The adjusting screw of a locking plier needs a thread at the rear end of the handle, which is a folded channel of 1.5 mm steel. Measure from the channel's rear end, forward.

Inside, the channel is 7 mm wide, with 2.25 mm radii in the two corners at its back. The screw is M6 × 1. Its axis runs midway between the walls and 3.5 mm from the back's inner face. A sliding link works ahead of the thread, so the last 9 mm of the channel are free for this part. Two inturned lips close in on the open side, and there is room for about 9 mm of height from the back.

The screw pushes rearward with up to 5.5 kN when someone locks the tool with all his strength. The joint to the channel must hold this without play, and must survive the channel's later hardening. We build 200,000 tools a year, one of these in each.

A plain block does this job. I saw it from S235 bar, 7 mm wide and 8.5 mm high, with 2.25 mm corner radii so that it fills the channel's section on three sides. Cut 8.5 mm long, it leaves half a millimetre of the free length unused.

It is brazed in with copper, which stands the hardening heat. About 17.6 mm of its outline lies against the back, the corners and the walls. Over 8.5 mm that makes 150 mm², so 5.5 kN shears the braze at only 37 MPa.

The M6 bore is drilled and tapped after brazing, in line with the channel, so the furnace cannot shift the axis. Low-carbon steel stays soft through the quench. With the screw run in, eight and a half turns share the load.

The model, in CadQuery:

```python
"""Nut. Origin on the screw's axis, at the nut's front face."""

import cadquery as cq

CHANNEL = 7
FOLD_R = 2.25
HALF = CHANNEL / 2
NUT_L, NUT_H = 8.5, 8.5
THREAD = 6

result = (
    cq.Workplane("YZ")
    .center(HALF - NUT_H / 2, 0)
    .rect(NUT_H, CHANNEL)
    .extrude(NUT_L)
    .edges("|X")
    .fillet(FOLD_R)
    .faces(">X")
    .workplane(origin=(0, 0, 0))
    .hole(THREAD)
)
```
